Please draw the planet pin for the middle stage of a hub gearbox. There are three per box, so 600 a year.

Measure from the carrier's face, z = 0. The carrier is 15 mm thick behind that face and has a reamed 22 mm hole. A support plate, 7 mm thick with the same 22 mm hole, starts at z = 28 and is fitted last, over all three pins at once. No pin may stand out of either piece, because other parts turn close by.

Between the two runs a planet on a full-complement needle bearing, 25 × 32 × 20, with no inner ring. A 1 mm bronze washer with a 25.3 mm bore lies at each side of it.

At peak torque the planet pushes sideways on the pin with 11.3 kN. The pin must not turn or creep. It runs in gear oil.

With no inner ring in the bearing, the pin is the raceway. It is turned from 16MnCr5, case-hardened and ground to 25 mm.

The foot has to carry the load alone. The support plate's hole leaves 0.02 mm all round the pin, and 11.3 kN at mid-span bends a firmly held pin by only about 0.006 mm there. The foot then sees 11.3 kN × 14 mm = 158 N m, or 151 MPa at 22 mm, about a quarter of the roughly 600 MPa at which the core yields. Bending tilts the pin by about 0.006 mm over the needles' 20 mm. If the foot gives further in its hole, the plate catches the pin. Only a plate with no gap would bring the foot down to 11.3 kN × 28 mm × 3/16 = 59 N m, or 57 MPa.

Only one end can be tight, since the support plate has to slip over three pins together. The foot is 22.04 mm and pressed into the carrier until the 25 mm shoulder seats. The other end is 21.96 mm.

The raceway stops at 27.8 mm, so the support plate rests on its own seat and not on the pins. Both ends finish 0.5 mm inside their holes, with 0.5 mm chamfers.

The part in CadQuery (millimetres):

```python
"""Second pin."""

import cadquery as cq

EDGE = 0.5  # lead-in chamfer
SLIP = 0.04
PRESS = 0.04
END_PLAY = 0.4

STAGE_2_START = 55
STAGE_2_END = 81
STAGE_2_PIN = 25
WASHER_T = 1
PIN_SHORT = 0.5
CARRIER_2_T = 15
PIN_2_FOOT = 22
POST_2_L = STAGE_2_END - STAGE_2_START + 2 * WASHER_T
CHEEK_T = 7

SHOULDER_Z = POST_2_L - END_PLAY / 2

result = (
    cq.Workplane("XY")
    .circle(STAGE_2_PIN / 2)
    .extrude(SHOULDER_Z)
    .edges("%CIRCLE")
    .chamfer(EDGE)
    .faces("<Z")
    .workplane()
    .circle((PIN_2_FOOT + PRESS) / 2)
    .extrude(CARRIER_2_T - PIN_SHORT)
    .faces(">Z")
    .workplane()
    .circle((PIN_2_FOOT - SLIP) / 2)
    .extrude(POST_2_L + CHEEK_T - PIN_SHORT - SHOULDER_Z)
    .faces("<Z or >Z")
    .edges()
    .chamfer(EDGE)
)
```
